- One-hand grip of a table teapot that weighs 9 N when full; 100,000 a year.
- Datum: the pot's axis and the table. The handle joins the wall opposite the spout.
- Wall: 50 mm outside radius up to 66 mm high. Above that it curves inward on a 75 mm arc, to a radius of 47.6 mm at 85 mm.
- A hinge bracket, 15 mm wide, sits on the wall above 92 mm and reaches 50 mm from the axis above 100 mm. Keep clear of it.
- Finger room: 25 mm deep over a height of 45 mm. Reach: 105 mm from the axis at most.
- Load: a 30 N lift at the outermost point, without lasting bend.
- The wall is at 100 °C just after filling. The grip should stay below 60 °C for a bare hand.
- Washed hot after every use.

Heat asks for a thin strap, and strength limits how thin it can be. I use stainless 304, 15 × 1.5 mm. Steel this thin carries little heat, so the middle should stay near 50 °C; the ends are hotter and need a test.

A flat 15 mm end would stand 0.56 mm off the round wall at its edges. Each end is therefore forked into two 6 mm prongs with a 3 mm gap, bent askew so that each lies on the wall for a spot weld. The upper pair is also rolled to the shoulder's arc.

The prongs are the weakest section. If each end takes half the moment, 30 N × 45 mm / 2 over 4.5 mm³ gives 150 MPa, below the 205 MPa yield of 304.

The ear is widest low down, with 40 mm inside, and reaches 92 mm from the axis. It is blanked from strip and formed on a multi-slide, so it has one thickness throughout and rounded prong ends.

The model, in FreeCAD:

```python
"""Handle."""

from math import cos, radians, sin, sqrt, tan
import FreeCAD as App
import Part
from FreeCAD import Vector

BODY_R = 50
SHOULDER_Z = 66
SHOULDER_R = 75
PRONG_W, FORK_GAP, FORK_L, PRONG_CORNER, GAP_CORNER = 6, 3, 4.5, 1.5, 1
PRONG_Y = (PRONG_W + FORK_GAP) / 2
PRONG_LAP = 1  # how far a prong's line starts within its strip
HANDLE_W, HANDLE_T = 15, 1.5
HANDLE_CORNERS = [Vector(57.5, 0, 98.5), Vector(83, 0, 69), Vector(98.5, 0, 22.5)]
HANDLE_RADII = [9, 90, 17.5]
HANDLE_FOOT_Z = 27
TAB_L, TAB_BEND = 11, 2.5
TAB_ARC, TAB_TOE, TAB_HEEL = (13, 17), 2, 3.8  # the upper foot, rolled to the shoulder between these angles


def polar(length, angle):
    return Vector(length * cos(radians(angle)), 0, length * sin(radians(angle)))


def at_y(point, y):
    return Vector(point.x, y, point.z)


def left_of(heading):
    return Vector(-heading.z, 0, heading.x)


def bent_line(points, radii):
    """Points and headings along a polyline with rounded corners: its two ends, and the start, middle and end of each arc."""
    line = [(points[0], (points[1] - points[0]).normalize())]
    for before, corner, after, radius in zip(points, points[1:], points[2:], radii):
        come, go = (corner - before).normalize(), (after - corner).normalize()
        half = come.getAngle(go) / 2
        reach = radius * tan(half)
        middle = corner + (go - come).normalize() * (radius / cos(half) - radius)
        line += [(corner - come * reach, come), (middle, (come + go).normalize()), (corner + go * reach, go)]
    return line + [(points[-1], (points[-1] - points[-2]).normalize())]


def sheet_section(line, thickness):
    """The section of a sheet bent along its middle line."""
    def beside(distance):
        return [point + left_of(heading) * distance for point, heading in line]

    near, far = beside(-thickness / 2), beside(thickness / 2)[::-1]
    outline = []
    for side, other in ((near, far), (far, near)):
        last = side[0]
        for start, middle, end in zip(side[1::3], side[2::3], side[3::3]):
            outline += [Part.LineSegment(last, start), Part.Arc(start, middle, end)]
            last = end
        outline += [Part.LineSegment(last, side[-1]), Part.LineSegment(side[-1], other[0])]
    return Part.Face(Part.Wire([curve.toShape() for curve in outline]))


def bent_strip(line, thickness, width):
    """A strip bent along its middle line in the xz plane."""
    section = sheet_section(line, thickness).translated(Vector(0, -width / 2, 0))
    return section.extrude(Vector(0, width, 0))


def beside_middle(point):
    """Where a point (radius, z) of the pot lies in the plane of a prong."""
    return Vector(sqrt(point.x**2 - PRONG_Y**2), 0, point.z)


def foot_line(strip_corner, knee, *rest, radii):
    """A prong's middle line: along the strip from its last corner, round the knee, along the wall to the toe."""
    start = knee + (strip_corner - knee).normalize() * (FORK_L + PRONG_LAP)
    return bent_line([start, knee, *rest], radii)


def rolled_foot(strip_corner, bend, centre, radius, arc, heel, toe):
    """A prong that lies on an arc of the shoulder, with a short straight at heel and toe."""
    low, high = arc
    corner = centre + polar(radius / cos(radians(high - low) / 2), (low + high) / 2)
    points = [centre + polar(radius, high) + polar(heel, high + 90), corner, centre + polar(radius, low) + polar(toe, low - 90)]
    return foot_line(strip_corner, *map(beside_middle, points), radii=[bend, radius])


def fork_root(foot):
    start, heading = foot[0]
    return start + heading * PRONG_LAP


def prong_skew(foot):
    """How far the knee runs on toward the wall for each millimetre across the prong."""
    sole = foot[3:]
    middle, heading = sole[len(sole) // 2]
    normal = left_of(heading)
    return abs(PRONG_Y / middle.x * normal.x / normal.dot(foot[0][1]))


def round_corners(part, corners, radius):
    """Rounds the edges through the sheet that lie nearest to these points."""
    edges = [min(part.Edges, key=lambda edge: edge.CenterOfMass.distanceToPoint(corner)) for corner in corners]
    return part.makeFillet(radius, edges)


def forked_strip(line, feet, thickness, width):
    strip = bent_strip(line, thickness, width)
    prongs, toes, roots = [], [], []
    for foot in feet:
        across = foot[0][1] * prong_skew(foot)
        for side in (-1, 1):
            half_way = at_y(across, side) * (PRONG_W / 2)
            section = sheet_section(foot, thickness).translated(Vector(0, side * PRONG_Y, 0))
            prongs += [section.extrude(way) for way in (half_way, half_way * -1)]
            toe = at_y(foot[-1][0], side * PRONG_Y)
            toes += [toe - half_way, toe + half_way]
            roots.append(at_y(fork_root(foot), side * FORK_GAP / 2))
    strip = strip.multiFuse(prongs).removeSplitter()
    strip = round_corners(strip, toes, PRONG_CORNER)
    return round_corners(strip, roots, GAP_CORNER)


def handle_lines():
    """The ear, and the feet on the shoulder and on the wall."""
    upper = rolled_foot(HANDLE_CORNERS[0], TAB_BEND, Vector(BODY_R - SHOULDER_R, 0, SHOULDER_Z), SHOULDER_R + HANDLE_T / 2,
                        TAB_ARC, TAB_HEEL, TAB_TOE)
    knee = beside_middle(Vector(BODY_R + HANDLE_T / 2, 0, HANDLE_FOOT_Z))
    lower = foot_line(HANDLE_CORNERS[-1], knee, knee + Vector(0, 0, TAB_L), radii=[TAB_BEND])
    ear = bent_line([fork_root(upper), *HANDLE_CORNERS, fork_root(lower)], HANDLE_RADII)
    return ear, [upper, lower]


result = forked_strip(*handle_lines(), HANDLE_T, HANDLE_W)
Part.show(result)
```
